Our shipping racks are stored one on another. Design the foot under each corner that stands on the post of the rack below.

Take the post's centre line as datum, with x and y pointing outward from the rack. The post below is a 40 x 40 mm square tube with a 2 mm wall, cut off square. One of a rack's four posts is closed by a plastic plug with a 4 mm head. Above the foot is a 6 mm steel plate of the welded frame, its underside 128 mm over the floor when the rack rolls on its castors. The plate ends 20 mm outward of the datum in y and 32 mm in x. A castor swivels about an axis 98 mm inward in x and 85 mm inward in y; keep 76 mm clear round it. At least 75 mm must stay free under the foot for door sills. It may stand out up to 45 mm from the datum in x and y.

Worst load: a 150 kg rack set down on one corner, 1.5 kN. Indoor use, with knocks. We need 1200 a year, four to a rack.

The foot has to cover a 40 mm post top, fill part of a 128 mm height and weld to a plate. A piece of rectangular steel tube does all three with two saw cuts. I take 60 x 40 x 4 mm S235, 85 mm long, lying flat.

Its 40 mm height leaves 88 mm over the floor. The 85 x 60 mm face covers the post top, with 17 mm or more to spare in x. In y its flat part ends 6 mm short of the post's inner edge, where the tube's corner is round, and 34 mm of flat lies on the post. Set 5.5 mm inward in x and 8 mm outward in y, its inner corner stays 80 mm from the castor's axis.

The outer side is the weak place, as it stands out 18 mm past the plate. A rack set down on one corner lands on the post's outer edge, and 1500 × 40 / 56 = 1070 N then goes up the outer wall, 16 mm from the plate's edge. 1070 × 16 over a section modulus of 85 × 4² / 6 gives 76 MPa, well under the steel's 235 MPa. With a 2 mm wall the same sum gives 318 MPa, and the foot bends.

Nothing keeps a flat foot on the post: a knock that slides the upper rack some 40 mm drops it. So the foot has a peg, 12 mm of 25 mm square steel bar, welded under it on the post's centre line. The peg enters the post's 36 mm bore with 5.5 mm of play on each side, and leaves 76 mm free over the floor. The 3 mm weld round its root leaves 2.5 mm of that play once the foot is down. As the peg lies off the tube's middle, the foot comes in two hands, 600 of each a year. The plastic plug must come out of the post below before racks are stacked.

It is painted with the frame after welding.

The part in OpenSCAD (millimetres):

```openscad
// Stacking foot. The origin is the tube's centre; the post's centre line
// stands at x = 5.5, y = -8, with x and y pointing outward from the rack.
// Two opposite corners take this foot, and the other two its mirror image.

$fn = 96;

POST = 40;
FOOT_WALL = 4;
TUBE_R = 8;
FOOT_X = [422, 507];  // the foot's ends, from the rack's middle
FOOT_W = 60;
POST_AT = [5.5, -8];  // the post's centre line, from the tube's centre
PEG = 25;  // square bar that enters the post below
PEG_H = 12;

eps = 0.01;

module oblong(w, h, radius = 0) {
    offset(r = radius)
        square([w - 2 * radius, h - 2 * radius], center = true);
}

// A rectangular tube along x, centred on the origin.
module box_tube(w, h, wall, length, radius = TUBE_R) {
    rotate([90, 0, 90])
        difference() {
            linear_extrude(height = length, center = true)
                oblong(w, h, radius);
            linear_extrude(height = length + 2 * eps, center = true)
                oblong(w - 2 * wall, h - 2 * wall, max(radius - wall, 0));
        }
}

module stacking_foot() {
    box_tube(FOOT_W, POST, FOOT_WALL, FOOT_X[1] - FOOT_X[0]);
    // The peg, welded under the tube.
    translate([POST_AT[0], POST_AT[1], -POST / 2 - PEG_H])
        linear_extrude(height = PEG_H + eps)
            square(PEG, center = true);
}

stacking_foot();
```
